A driverless carrier has a bridge across its front that holds the front shell and a laser scanner, about 3 kg in all. Design the foot that carries one end of this bridge beside a swivel caster; 400 are needed a year, for both sides.

Measure outward from the caster's swivel axis and up from the floor. The steel base tray's top is at 45 mm, with a round hole of 136 mm about the axis, and its edge lies 79.7 mm out. The turning caster sweeps a radius of 64 mm. The caster's mounting plate reaches 38 mm out and moves up and down by 8 mm. The bridge's end rests at a height of 103 mm and takes two M5 screws from above, 54 mm out and 40 mm apart along the carrier. The scanner's level depends on this seat.

The load is only about 15 N a foot, so room and stiffness decide the shape. I fold one L from 3.04 mm mild steel, which welds straight to the steel tray.

The upright leg's inner face is 71 mm from the caster's axis. That puts it on solid tray, 3 mm outside the hole, and 7 mm clear of the turning caster. The top runs inward from the leg and ends at 42 mm, 4 mm short of the moving mounting plate.

The foot is 80 mm long, which gives a long weld line and room for both screws. Two 6.4 mm holes take M5 clinch nuts pressed in from below, since no spanner reaches under the top once the caster is in.

The part is symmetrical along the carrier. Turned half round, it serves the other side, so one blank and one bend cover both.

CAD program (CadQuery, mm):

```python
"""Bridge foot. Stands on the tray beside a front caster, whose axis is its own; z = 0 is the floor."""

import cadquery as cq

SIDES = (-1, 1)
THIN = 1.52
MID = 1.9
THICK = 3.04
BEND_R = {THIN: 2, MID: 2, THICK: 4}
CLINCH = {3: (4.2, 6.3, 1.5), 4: (5.4, 7.9, 2), 5: (6.4, 8.7, 2), 6: (8.7, 11, 4)}  # shank, body, height
TRAY_Z0 = 42
FLOOR = TRAY_Z0 + THICK
CASTER_X = 190
CASTER_H = 100
CASTER_SEAT_W = 148
CASTER_SEAT_L = 80
BRIDGE_NUT = (54, 20)
BRIDGE_LEG = 232

# outer faces of the folded sheet
x, z = CASTER_SEAT_W / 2, CASTER_H + THICK
end = BRIDGE_LEG - CASTER_X

foot = (
    cq.Workplane("XZ")
    .polyline([(end, z), (x, z), (x, FLOOR), (x - THICK, FLOOR), (x - THICK, z - THICK), (end, z - THICK)])
    .close()
    .extrude(CASTER_SEAT_L / 2, both=True)
)
# the bend, inside and outside
foot = foot.edges(cq.selectors.NearestToPointSelector((x - THICK, 0, z - THICK))).fillet(BEND_R[THICK])
foot = foot.edges("|Y and >X and >Z").fillet(BEND_R[THICK] + THICK)

foot = (
    foot.copyWorkplane(cq.Workplane("XY", origin=(0, 0, z)))
    .pushPoints([(BRIDGE_NUT[0], j * BRIDGE_NUT[1]) for j in SIDES])
    .hole(CLINCH[5][0])
)

result = foot
```
